- Forms one side of the bone between knuckle and middle joint in a prosthetic finger.
- Datum: knuckle axis and the finger's centre plane; z along the finger, y to the palm.
- Knuckle housing: bush faces 5.65 mm from the centre plane; round, radius 11.3, centred at y=-1.7, and crowned: at its sides, 5.5 mm out, the radius is 8.7, centred at y=-0.2. The shaft ends in a 3.56 mm square, out to 6.9 mm, with an M2 thread. A 10.4 mm disc is screwed on outside.
- Middle joint at z=37: pivot 3.47 mm, heads 7 mm. The fingertip's core, 7.4 mm wide with a nose of 6 mm radius, curls about 100° to the palm.
- A 2 mm link runs in the centre plane from the housing to the core. It must meet a stop just past the open position.
- A rubber grip surrounds the bone from z=10.
- The next finger leaves 8 mm from the centre plane.
- Torque: 3.5 N m at most, half of it on this side.
- Often wet. 400 a year.

The shaft's square drives this piece through a very short length, and that sets the material. Between the housing and the disc's seat the cheek is 1.25 mm thick, and the square fills 1.15 mm of it. Half of 3.5 N m gives 3 × 1.75 N m / (3.56² × 1.15 mm³) = 360 MPa at the edges of the square. 7075 aluminium bears that. I mill the part and broach the square, whose sharp corners no milling cutter can reach. Then I anodise and paint it, because the joint gets wet. Holes and seats are masked from the paint, which would fill the 0.03 mm of play at the pivot.

Inside, a pocket reaches 3.9 mm from the centre plane, so the fingertip's core has 0.2 mm of play on this side and the link swings freely. A nose left standing in the pocket is the open stop.

At the middle joint the cheek is 2.1 mm thick, with a recess outside for the pivot's head. The palm side is open from 12.5 mm behind that joint, so the fingertip can fold in. A seat 0.55 mm deep takes the rubber grip and holds its ends. Outside, the bone reaches 7.5 mm from the centre plane.

The part in CadQuery (millimetres):

```python
"""Medium left half."""

import math
import cadquery as cq

SIZES = {"long": (39, 35.5), "medium": (37, 31), "short": (29, 25.5)}  # knuckle to middle joint, middle joint to tip
FINGER_HALF, FORK_IN, FORK_R = 7.5, 5.75, 8.7
FORK_ROOM_AT, FORK_ROOM_R, FORK_BRIDGE, FORK_BLEND = -1.4, 12, 8.2, 3
SLOT_HALF = 3.9
CHEEK_R = 5.7
NOSE_ROOM = 6.3
NOTCH = 12.5  # on the palm side, behind the middle joint
SLEEVE_ROOT, SLEEVE_BACK, SLEEVE_PALM = 9.9, 3.3, 14
SLEEVE_SEAT = 0.55
PIVOT_D = 3.5
PIVOT_HEAD_D = 7
PIVOT_SEAT = 6
OPEN_STOP, OPEN_STOP_TOP = {"long": 0.1, "medium": 0.2, "short": 0.35}, 14.5  # y and z of the nose that the link meets 2.5 degrees past open
SQUARE = 3.6
DISC_SEAT = 7
DISC_THICK = 1
PIVOT_DISC = ((1.1, 0), (5.2, 0), (5.2, 0.55), (2.4, DISC_THICK), (1.9, DISC_THICK), (1.1, 0.2))


def polar(r, angle):
    return r * math.cos(math.radians(angle)), r * math.sin(math.radians(angle))


def block(x, y, z):
    return cq.Workplane(origin=(x[0], y[0], z[0])).box(x[1] - x[0], y[1] - y[0], z[1] - z[0], centered=False)


def oval(z, half, back, palm, mid, n_back, n_palm):
    return z, -half, half, back, palm, mid, mid, 0, 0, n_back, n_back, n_palm


def evened(rows, count):
    """Rows at even steps, on curves that pass through the given ones and never overshoot them."""
    steps = [math.hypot(b[0] - a[0], max(abs(v - u) for u, v in zip(a[1:5], b[1:5]))) for a, b in zip(rows, rows[1:])]
    rates = [[(v - u) / h for u, v in zip(a, b)] for a, b, h in zip(rows, rows[1:], steps)]
    slopes = [rates[0], *([2 * p * q / (p + q) if p * q > 0 else 0 for p, q in zip(a, b)] for a, b in zip(rates, rates[1:])), rates[-1]]
    out = []
    for i in range(count):
        s, k = i * sum(steps) / (count - 1), 0
        while k < len(steps) - 1 and s > steps[k]:
            s, k = s - steps[k], k + 1
        t, h = s / steps[k], steps[k]
        out.append(tuple((1 + 2 * t) * (1 - t) ** 2 * a + t * (1 - t) ** 2 * h * p + t * t * (3 - 2 * t) * b + t * t * (t - 1) * h * q
                         for a, b, p, q in zip(rows[k], rows[k + 1], slopes[k], slopes[k + 1])))
    return out


def height(row, x, side):
    """The y of a section at x, on the back (-1) or the palm (1)."""
    z, left, right, back, palm, y_left, y_right, x_back, x_palm, n_left, n_right, n_palm = row
    crown_x, crown_y = (x_palm, palm) if side > 0 else (x_back, back)
    end_x, end_y, n = (left, y_left, n_left) if x < crown_x else (right, y_right, n_right)
    n = n_palm if side > 0 else n
    return end_y + (crown_y - end_y) * max(1 - min((x - crown_x) / (end_x - crown_x), 1) ** n, 0) ** (1 / n)


def section(row, spans):
    """A row's outline: one spline over the back and one over the palm."""
    edges = []
    for side in (-1, 1):
        across = [(row[1] + row[2]) / 2 - (row[2] - row[1]) / 2 * math.cos(math.pi * k / 400) for k in range(401)]
        fine = [cq.Vector(x, y, row[0]) for x, y in zip(across, (row[5], *(height(row, x, side) for x in across[1:-1]), row[6]))]
        run = [0]
        for a, b in zip(fine, fine[1:]):
            run.append(run[-1] + (b - a).Length)
        points = [fine[0]]
        for k in range(1, spans):
            s = run[-1] * k / spans
            i = sum(r <= s for r in run) - 1
            points.append(fine[i] + (fine[i + 1] - fine[i]) * ((s - run[i]) / (run[i + 1] - run[i])))
        points.append(fine[-1])
        ways = [cq.Vector(0, way * side * run[-1] / spans, 0) for way in (1, -1)]
        edges.append(cq.Edge.makeSpline(points, tangents=ways, parameters=list(range(spans + 1)), scale=False))
    return cq.Wire.assembleEdges(edges)


def body(rows, inset=0.0, count=14, spans=12):
    """A smooth solid through rows, or the one that lies inset under its skin."""
    rows = evened(rows, count)
    near = [(rows[max(k - 1, 0)], rows[min(k + 1, count - 1)]) for k in range(count)]
    moved = [(r[0], *(r[i] + inset * math.hypot(1, (b[i] - a[i]) / (b[0] - a[0])) * (1 if i % 2 else -1) for i in range(1, 5)), *r[5:]) for r, (a, b) in zip(rows, near)]
    return cq.Workplane(obj=cq.Solid.makeLoft([section(r, spans) for r in moved]))


def inner_rows(size):
    long = SIZES[size][0]
    return (oval(-9.5, FINGER_HALF, -11.4, 8.6, 0, 3, 5.5), oval(2, FINGER_HALF, -11.4, 8.6, 0, 3, 5.5), oval(10, FINGER_HALF, -11, 8.4, 0, 2.9, 4.8),
            oval(long - 7, 7.1, -8.7, 6.7, 0, 2.9, 4), oval(long, 6.7, -7.7, 6, 0, 3, 4), oval(long + 6.5, 5.9, -6.9, 5.7, 0, 3, 4))


def inner_body(size, inset=0.0):
    return body(inner_rows(size), inset, 9, 12)


def sleeve_ends(size):
    """The sleeve's two ends from the side, as lines in y and z; the far one is slanted."""
    long = SIZES[size][0]
    slope = (SLEEVE_PALM - SLEEVE_BACK) / 15
    return ((-13, SLEEVE_ROOT), (10, SLEEVE_ROOT)), ((10, long - SLEEVE_PALM - 3 * slope), (-13, long - SLEEVE_BACK + 5 * slope))


def sleeve_zone(size):
    root, far = sleeve_ends(size)
    return cq.Workplane("YZ", origin=(-10, 0, 0)).polyline([*root, *far]).close().extrude(20)


def inner_side(size):
    """The inner segment from the side: round at the knuckle, with a round cheek at the middle joint."""
    long = SIZES[size][0]
    top, end = polar(CHEEK_R, 84), polar(CHEEK_R, 168)
    return (
        cq.Workplane("YZ")
        .moveTo(*polar(FORK_R, 160))
        .threePointArc((0, -FORK_R), (FORK_R, 0))
        .lineTo(10, 12)
        .lineTo(10, long - 12)
        .lineTo(CHEEK_R, long - 2)
        .lineTo(CHEEK_R, long)
        .threePointArc((top[0], long + top[1]), (end[0], long + end[1]))
        .lineTo(-6.6, long)
        .lineTo(-13, long)
        .lineTo(-13, 16)
        .close()
        .extrude(10)
    )


def link_room(size):
    """The pocket in each half, in which the link and the tip's core swing; its nose is the stop on which the finger homes."""
    long = SIZES[size][0]
    side = cq.Workplane("YZ", origin=(-SLOT_HALF, 0, 0))
    nose = side.moveTo(0, long).circle(NOSE_ROOM).extrude(2 * SLOT_HALF)
    stop = (
        block((-SLOT_HALF - 1, SLOT_HALF + 1), (OPEN_STOP[size], OPEN_STOP[size] + 10), (OPEN_STOP_TOP - 12, OPEN_STOP_TOP))
        .edges("|X")
        .fillet(1.5)
    )
    return (
        side.polyline([(-8.2, 4), (5.8, 4), (5.8, 10), (4.6, long - 11), (4.6, long), (-5.7, long), (-5.7, long - 5), (-8.2, 10)])
        .close()
        .extrude(2 * SLOT_HALF)
        .union(nose)
        .cut(stop)
        .edges("|X")
        .edges(cq.selectors.NearestToPointSelector((0, 5.5, OPEN_STOP_TOP)))
        .fillet(1.6)
    )


def fork_room():
    room = (
        cq.Workplane("YZ", origin=(-5, FORK_ROOM_AT, 0))
        .circle(FORK_ROOM_R)
        .extrude(FORK_IN + 5)
        .faces(">X")
        .edges()
        .fillet(FORK_BLEND)
    )
    bridge = (
        cq.Workplane()
        .box(FORK_IN + 5, 22, 14, centered=False)
        .edges(">X and >Z")
        .fillet(FORK_BLEND)
        .translate((-5.5, FORK_ROOM_AT - 24, FORK_BRIDGE - 14))
    )
    return room, bridge


def finger_half(size):
    """The inner segment's half on the thumb's side."""
    long = SIZES[size][0]
    half = inner_body(size).intersect(inner_side(size))
    half = half.cut(sleeve_zone(size).cut(inner_body(size, SLEEVE_SEAT)))
    for room in fork_room():
        half = half.cut(room)
    half = half.cut(link_room(size))
    half = half.cut(block((-1, SLOT_HALF), (0, 12), (long - NOTCH + FORK_BLEND, long + 8)))
    notch = block((SLOT_HALF - 12, SLOT_HALF), (0, 12), (long - NOTCH, long - NOTCH + 10)).edges("|Y").fillet(FORK_BLEND)
    half = half.cut(notch)

    knuckle = cq.Workplane("YZ")
    joint = cq.Workplane("YZ", origin=(0, 0, long))
    return (
        half.cut(knuckle.rect(SQUARE, SQUARE).extrude(10))
        .cut(joint.circle(PIVOT_D / 2).extrude(10))
        .cut(knuckle.workplane(offset=DISC_SEAT).circle(PIVOT_DISC[1][0] + 0.1).extrude(10 - DISC_SEAT))
        .cut(joint.workplane(offset=PIVOT_SEAT).circle((PIVOT_HEAD_D + 0.2) / 2).extrude(10 - PIVOT_SEAT))
    )


size = "medium"

result = finger_half(size).mirror("YZ")
```
